- Joins a robot's left thigh tube to its knee drive.
- Datum: centre of the thigh tube's lower end; x outward, y back, z up.
- Thigh tube: 74 mm outside, 66.2 inside, with six countersunk holes for M4 at z 8, every 60 degrees from the x axis. Another drive fills it above z 22.
- Knee axis: parallel to x, at y 8, z -67.
- Knee drive: 76 mm in diameter, housing face at x 21.85, body reaching 75 mm inward, output outward. Its bearing, 65 mm, stands 1.65 mm proud, to x 23.5, and centres it; the screws must clamp the bearing before the housing touches. Eight M3 threads and two 3 mm dowels lie on a 70.5 mm circle: the dowels at 45 degrees above the back and opposite, the threads every 45 degrees, the first 22.5 degrees from a dowel.
- The shank turns outside x 29. Below the axis a cover leaves a radius of 40.5 mm.
- Loads: 900 N along the leg and 130 N m about the knee axis, at every running step.
- Quantity: 30 a year.

The knee's whole torque passes from the drive's face into a thin tube, within 67 mm. I mill the bracket from one block of 7075-T6, so no joint lies between the two.

At the top, a plug of 66.16 mm enters the tube by 16 mm, above a 6 mm collar that bears on the tube's end. Its ring is 9 mm thick and takes the six M4 threads. They share the 130 N m at no more than about 130 / (3 x 0.033) = 1.3 kN each.

The drive bolts to a 6 mm wall with a recess for its bearing. The recess centres the drive, and one dowel in a radial slot keeps it from turning. The other dowel stands free in a hole of 3.5 mm, with 0.25 mm of room all round: in a hole or a second slot only 0.02 mm wider than itself, it would locate the drive once more and could jam against the recess. Eight M3 screws of class 12.9 clamp the bearing with about 8 x 3 = 24 kN, and its friction holds 24 x 0.15 x 29 = 104 of the 130 N m. The dowel in the slot takes the other 26 N m, as 26 / 0.035 = 0.74 kN or 105 MPa in shear. From the wall a barrel runs 30 mm inward round the drive, 0.06 mm wider than it, and keeps the heavy body from rocking on its face.

Where it meets the collar the neck is at least 36 x 36 mm, and the knee's torque bends it with only 130,000 / 7,776 = 17 MPa. That leaves room for a lightening pocket, 30 mm deep.

The model, in build123d:

```python
"""Left knee bracket. The origin lies on the thigh tube's axis, 154 mm above the brief's datum; the axes point the same ways."""

import functools
import math
from dataclasses import dataclass
from build123d import *

HIP_SEAT, HIP_OUT, HIP_DROP = 71, 125, 29  # along the pitch axis to its actuator's front and to the roll axis, and down to that axis
SHOULDER_SEAT = 66
SHOULDER_X = 134
CLEARANCE = {2: 2.2, 2.5: 2.9, 3: 3.4, 4: 4.5, 5: 5.5, 6: 6.6}
HEAD = {2: 3.8, 2.5: 4.5, 3: 5.5, 4: 7, 5: 8.5}  # ISO 4762
LEAD_IN = 0.3
PROUD = 1.5  # the output bearing enters its link so deep, and centres the housing in it
DOWEL_FIT = 0.02
MOUNT_SLOT = 0.25  # the recess centres a housing and its last dowel only clocks it, in a radial slot with so much room each way; any other dowel has as much all round
RUNNING_GAP = 1  # between two links at a joint
BULKHEAD, SHIELD, PAD, BOARD, BOARD_ROOM, COVER_FLOOR = 3.5, 2, 0.5, 1.6, 4.5, 1
SOCKET_PITCH = 14.6


@dataclass(unsafe_hash=True)
class Actuator:
    """One size of actuator. Its axis is z, the link that holds it begins at z = 0, and the output looks along +z."""
    name: str
    od: float
    bearing: tuple  # crossed rollers: bore, outside, width, rollers' circle
    gears: tuple  # length, the ring's pitch circle, ratios of the two stages, width of the first, key pins
    motor: tuple  # stator outside, stack, end turns, stator bore, rotor bore
    torque: tuple  # the motor's rated and peak torque, N m, and its rpm at 48 V
    rotor_bearing: tuple  # bore, outside, width
    mount: tuple  # the link's flange: thickness, outside, screw, count, dowel, the dowels' angles
    output: tuple  # screw, screw circle, dowel
    board_d: float
    sockets: int = 1  # two share the knee's current
    planets: int = 3  # of the output stage
    teeth: int = 80  # of the ring gear
    short: "Actuator" = None  # a long size has the output bearing, seal, end shield, pad, board, cover and plug of this one

    def __post_init__(self):
        self.base = self.short or self
        self.bore, self.race, self.width, self.rollers = self.bearing
        self.stator, self.stack, self.turns, self.gap_d, self.hub = self.motor
        self.journal, self.seat, self.seat_width = self.rotor_bearing
        self.plate, self.ring, self.mount_screw, self.mount_count, self.mount_dowel, self.dowel_angles = self.mount
        self.screw, self.circle, self.dowel = self.output
        self.recess = self.circle + HEAD[self.screw] + 1  # round the output screws' heads
        self.ratio = self.gears[2] * self.gears[3]
        self.flange_d, self.gear_d, self.shield_d = math.floor(self.rollers - 0.5), self.race - 3, self.stator + 1
        self.mount_circle, self.cover_circle = (self.od + self.race) / 2, self.stator + 4.3
        self.sun_shank, self.lip = self.journal / 2 + 1, self.seat * 0.9
        self.lead_r, self.socket_r = self.board_d / 2 - 3.5, self.board_d / 2 - 2 * self.sockets
        self.socket_ys = [(k - (self.sockets - 1) / 2) * SOCKET_PITCH for k in range(self.sockets)]
        self.z_link = self.plate + RUNNING_GAP  # the near face of the driven link
        self.z_face = self.z_link + 1  # the output flange ends in that link's pilot
        self.z_hub = PROUD - 3  # flange and planet carrier meet inside the bearing
        self.z_race = PROUD - self.width
        self.z_gear = self.z_race - self.gears[0]
        self.z_stack = self.z_gear - BULKHEAD - 0.5 - self.turns
        self.z_rear_bearing = self.z_stack - self.stack + 4
        self.z_shield = self.z_stack - self.stack - self.turns - 0.5
        self.z_end = self.z_shield - SHIELD / 2  # the shield centres the cover on the housing
        self.z_board = self.z_shield - SHIELD - PAD
        self.z_magnets = self.z_board + 2
        self.z_back = self.z_board - BOARD - BOARD_ROOM - COVER_FLOOR


SMALL = Actuator("Small", 50, (25, 41, 8, 32.7), (12, 35, 6, 6, 3, 2), (42, 14, 2.5, 28, 21), (0.2, 0.56, 6600), (8, 12, 3.5), (5, 54, 2.5, 6, 2.5, (0,)), (3, 18, 2), 40, teeth=70)
HIP = Actuator("Hip", 66, (30, 55, 10, 42.1), (14, 48, 6, 5, 3.5, 2), (58, 15, 3, 42, 33), (0.69, 1.95, 3600), (10, 15, 4), (6, 70, 3, 6, 3, (0,)), (4, 22, 3), 56)
ROLL = Actuator("Hip roll", HIP.od, HIP.bearing, (16, *HIP.gears[1:5], 4), (HIP.stator, 26, *HIP.motor[2:]), (1.19, 3.38, 3400), HIP.rotor_bearing, (HIP.plate, HIP.ring, 3, 8, 3, (0, 180)), (5, 22.5, 3), HIP.board_d,
                planets=4, short=HIP)
KNEE = Actuator("Knee", 76, (40, 65, 10, 52), (19, 57, 6, 5, 4.5, 4), (68, 26, 3.5, 45, 36), (1.68, 4.7, 3400), (10, 15, 4), (6, 80, 3, 8, 3, (0, 180)), (5, 30, 4), 66, 2)
YOKE_SCREW_RISE = 5  # the screws of a yoke's covers, over their lower edge


@dataclass(unsafe_hash=True)
class Limb:
    """Leg or arm from the roll axis down to knee or elbow: pitch bracket, yoke, sleeve and fold bracket; under the covers"""
    size: Actuator  # pitch and twist
    roll_size: Actuator  # of the same diameter
    fold_size: Actuator  # knee or elbow
    pitch_x: float  # the front of the pitch actuator
    drop: float  # the pitch axis over the roll axis
    bracket: tuple  # the pitch bracket's plate: outer face, thickness, radius
    roll_y: float  # the front of the roll actuator
    yoke: tuple  # the upright's thickness and half width, the base's thickness, the front edge of the base
    seam: float  # the gap in which the limb twists
    sleeve: tuple  # outside, lower end, length of the plug in it, its screws
    plug_angles: tuple
    fold: tuple  # the front of the knee or elbow actuator
    socket_way: tuple  # where its socket looks
    neck: float  # half the width of the fold bracket's plate
    cover_screws: tuple  # their heights on the sleeve
    shroud: tuple  # over the roll actuator: the angle at which it is screwed to the bracket, length; its panel's angle, half width and inset

    def __post_init__(self):
        self.pitch = Plane((self.pitch_x, 0, self.drop), (0, 1, 0), (1, 0, 0))
        self.roll = Plane((0, self.roll_y, 0), (0, 0, 1 if self.drop else -1), (0, -1, 0))
        self.roll_seat = Plane(self.roll.origin, (0, 0, 1) if self.drop else (-1, 0, 0), (0, -1, 0))  # its socket looks where the yoke never comes
        self.twist = Plane((0, 0, self.seam - RUNNING_GAP / 2 - self.size.plate), (0, 1, 0), (0, 0, 1))
        self.hinge = Plane(self.fold, self.socket_way, (1, 0, 0))
        self.sleeve_r = self.sleeve[0] / 2
        self.yoke_bottom = self.seam + RUNNING_GAP / 2
        self.yoke_screw_z = self.yoke_bottom + YOKE_SCREW_RISE
        self.cover_screw_r, self.tab_r = self.size.od / 2 + 6.3, self.size.ring / 2 + 5
        self.base_z = self.sleeve[1] - self.size.plate  # under the fold bracket's collar
        self.shroud_seat = Plane(self.roll.origin, Vector(1, 0, 0).rotate(Axis.Y, -self.shroud[0]), (0, -1, 0))
        self.plug_screw_z = self.sleeve[1] + self.sleeve[2] / 2


THIGH, KNEE_BACK, UPPER_ARM, ELBOW_FORWARD = 221, 8, 170, 3
LEG = Limb(HIP, ROLL, KNEE, HIP_SEAT - HIP_OUT, HIP_DROP, (-38, 9, 25), -16, (9, 23, 10, -27), -67.5, (74, -154, 16, 4), (0, 60, 120, 180, 240, 300), (22, KNEE_BACK, -THIGH), (0, 1, 1), 18, (-108, -132), (125, 36, 65, 12, 10))
ARM = Limb(SMALL, SMALL, SMALL, SHOULDER_SEAT - SHOULDER_X, 0, (-33, 8, 20), -18, (6.5, 18, 8, -22), -62.5, (57, -135, 10, 3), (45, 135, 225, 315), (20.5, -ELBOW_FORWARD, -UPPER_ARM), (0, 0, 1), 11, (-80, -104), (152, 42, 90, 21, 12))
KNEE_BARREL, KNEE_POCKET = -8, (-7, 9, -171, 6.5)  # the knee bracket grips its actuator as far in as this x; its lightening pocket: y, z, radius
KNEE_ROOT = 3.5  # the round of the knee bracket's collar runs so far on down, through the fillets at its plate's root
SIDE, FRONT = Plane.YZ, Plane.XZ  # sketches of (y, z) and (x, z)


def outline(corners):
    """A closed sketch through corners (u, v) or (u, v, radius)."""
    edges, ends = [], []
    for before, here, after in zip(corners[-1:] + corners[:-1], corners, corners[1:] + corners[:1]):
        p = Vector(here[:2])
        if len(here) < 3:
            ends.append((p, p))
            continue
        a, b = ((Vector(q[:2]) - p).normalized() for q in (before, after))
        half = math.acos(a.dot(b)) / 2
        ends.append((p + a * (here[2] / math.tan(half)), p + b * (here[2] / math.tan(half))))
        edges.append(Edge.make_three_point_arc(ends[-1][0], p + (a + b).normalized() * (here[2] / math.sin(half) - here[2]), ends[-1][1]))
    edges += [Edge.make_line(a[1], b[0]) for a, b in zip(ends, ends[1:] + ends[:1]) if (a[1] - b[0]).length > 1e-6]
    face = Face(Wire(edges))
    return face if face.normal_at().Z > 0 else -face


def hull(circles):
    """The sketch that a belt encloses, laid anticlockwise round circles (u, v, radius)."""
    edges, normals = [], []
    for a, b in zip(circles, circles[1:] + circles[:1]):
        normals.append(math.atan2(b[1] - a[1], b[0] - a[0]) - math.acos((a[2] - b[2]) / math.dist(a[:2], b[:2])))
    on = lambda c, angle: (c[0] + c[2] * math.cos(angle), c[1] + c[2] * math.sin(angle))
    for k, (a, b) in enumerate(zip(circles, circles[1:] + circles[:1])):
        edges.append(Edge.make_line(on(a, normals[k]), on(b, normals[k])))
        if a[2]:
            middle = normals[k - 1] + (normals[k] - normals[k - 1]) % math.tau / 2
            edges.append(Edge.make_three_point_arc(on(a, normals[k - 1]), on(a, middle), on(a, normals[k])))
    face = Face(Wire(edges))
    return face if face.normal_at().Z > 0 else -face


def oblong(u0, u1, v0, v1, radius=0):
    return outline([(u, v, radius) if radius else (u, v) for u, v in ((u0, v0), (u1, v0), (u1, v1), (u0, v1))])


def slab(sketch, plane, start, end, mode=Mode.ADD):
    """Extrudes a sketch from start to end along a plane's normal; on FRONT these are values of y."""
    start, end = (-end, -start) if plane is FRONT else (start, end)
    extrude(plane.offset(start) * sketch, end - start, dir=plane.z_dir, mode=mode)


def block(xs, ys, zs, mode=Mode.ADD, radius=0):
    slab(oblong(*sorted(xs), *ys, radius), Plane.XY, *zs, mode)


def spun(profile):
    """The solid that a profile of (radius, z) gives about z."""
    return Solid.revolve(Plane.XZ * outline(profile), 360, Axis.Z)


def turned(profile, *places, mode=Mode.ADD):
    """Revolves a profile about z, or about each of the places."""
    solid = spun(profile)
    add([place * solid for place in places or [Location()]], mode=mode)


def tube(outside, inside, z0, z1):
    return [(inside / 2, z0), (outside / 2, z0), (outside / 2, z1), (inside / 2, z1)]


def disc(d, z0, z1, *places, mode=Mode.ADD):
    turned(tube(d, 0, z0, z1), *places, mode=mode)


def bore(d, z0, z1, *places):
    disc(d, z0, z1, *places, mode=Mode.SUBTRACT)


def chamfered(profile):
    """A profile whose corners (radius, z, size) are chamfered."""
    points = []
    for before, here, after in zip(profile[-1:] + profile[:-1], profile, profile[1:] + profile[:1]):
        if len(here) < 3:
            points.append(here)
        else:
            points += [tuple(h + (q - h) * here[2] / math.dist(here[:2], other[:2]) for h, q in zip(here[:2], other)) for other in (before, after)]
    return points


def counterbored(d, grip, room, *places):
    """Clearance holes for screws whose heads bear on z = 0."""
    turned([(0, room), (0, -grip), (CLEARANCE[d] / 2, -grip), (CLEARANCE[d] / 2, 0), (HEAD[d] / 2 + 0.25, 0), (HEAD[d] / 2 + 0.25, room)], *places, mode=Mode.SUBTRACT)


def circle_of(d, angles, z=0, seat=Plane.XY):
    """Places on a circle; a number in place of the angles spaces so many evenly, astride x."""
    angles = [(k + 0.5) * 360 / angles for k in range(angles)] if isinstance(angles, int) else angles
    return [seat.location * Rot(0, 0, angle) * Pos(d / 2, 0, z) for angle in angles]


def radial(r, angles, *heights):
    """Places on a cylinder about z that look outward."""
    return [Rot(0, 0, angle) * Pos(r, 0, z) * Rot(0, 90, 0) for z in heights for angle in angles]


def mount_places(a, seat=Plane.XY, z=0):
    return circle_of(a.mount_circle, a.mount_count, z, seat)


def dowel_places(a, seat=Plane.XY, z=0):
    return circle_of(a.mount_circle, a.dowel_angles, z, seat)


def mount_face(a, seat):
    """Where a link holds an actuator: the recess that centres and clamps the bearing, the seal's bore, the screws and the dowels."""
    bore_r, race_r, floor = a.flange_d / 2 + 0.3, a.race / 2, PROUD
    turned([(0, 0), (race_r + LEAD_IN, 0), (race_r, LEAD_IN), (race_r, floor), (bore_r + LEAD_IN, floor), (bore_r, floor + LEAD_IN), (bore_r, a.plate), (0, a.plate)], seat.location, mode=Mode.SUBTRACT)
    counterbored(a.mount_screw, a.plate - a.mount_screw, a.mount_screw, *mount_places(a, seat, a.plate - a.mount_screw))
    *others, last = dowel_places(a, seat)
    for place in others:
        bore(a.mount_dowel + 2 * MOUNT_SLOT, 0, a.plate, place)
    slab(hull([(k * MOUNT_SLOT, 0, (a.mount_dowel + DOWEL_FIT) / 2) for k in (-1, 1)]), Plane(last), 0, a.plate, Mode.SUBTRACT)


def fold_plate(limb, grow=0):
    (_, y, z), half, r = limb.fold, limb.neck + grow, limb.fold_size.ring / 2 + grow
    if limb is ARM:
        return Pos(y, z) * Face(Wire.make_circle(r)) + oblong(-half, half, z, limb.base_z + 1)
    top, eye = limb.base_z, hull([(y, z, r), (half, limb.base_z, 0), (-half, limb.base_z, 0)])
    front, back = ((corner.X, corner.Y) for corner in eye.vertices().sort_by(Axis.Y)[:2].sort_by(Axis.X))
    return eye + outline([front, back, (half, top, 6.5), (half + 6, top), (half + 6, top + 1), (-half - 6, top + 1), (-half - 6, top), (-half, top, 6.5)])


def fold_bracket(limb):
    """Plugs into the sleeve and holds the knee or elbow actuator."""
    a, bottom, x = limb.size, limb.sleeve[1], limb.fold[0]
    plug, top, way = a.od / 2 + 0.08, limb.sleeve[1] + limb.sleeve[2], x - 6 if limb is ARM else 0  # the elbow's cable passes through
    with BuildPart() as part:
        turned(chamfered([(plug - 9, top), (plug, top, 0.5), (plug, bottom), (limb.sleeve_r, bottom), (limb.sleeve_r, limb.base_z), (way, limb.base_z), (way, bottom), (plug - 9, bottom)]))
        if limb is ARM:  # flats for the forearm's cheek and the elbow's plug
            for xs in ((x + a.plate, 50), (-50, -plug - 0.2)):
                block(xs, (-50, 50), (limb.base_z, bottom), Mode.SUBTRACT)
        slab(fold_plate(limb), SIDE, KNEE_BARREL if limb is LEG else x, x + limb.fold_size.plate)
        if limb is LEG:
            r, mouth = KNEE.od / 2 + 0.03, KNEE_BARREL - x
            turned([(0, mouth), (r + 0.5, mouth), (r, mouth + 0.5), (r, 0), (0, 0)], limb.hinge.location, mode=Mode.SUBTRACT)
            slab(hull([(y, *KNEE_POCKET[2:]) for y in KNEE_POCKET[:2]]), SIDE, KNEE_BARREL, x, Mode.SUBTRACT)
            turned(tube(2 * limb.sleeve[0], limb.sleeve[0], limb.base_z - KNEE_ROOT, bottom), mode=Mode.SUBTRACT)
        mount_face(limb.fold_size, limb.hinge)
        bore(limb.sleeve[3], -11, 0, *radial(plug, limb.plug_angles, limb.plug_screw_z))
    return part.part


@functools.cache
def make_left_knee_bracket():
    return fold_bracket(LEG)


result = make_left_knee_bracket()
```
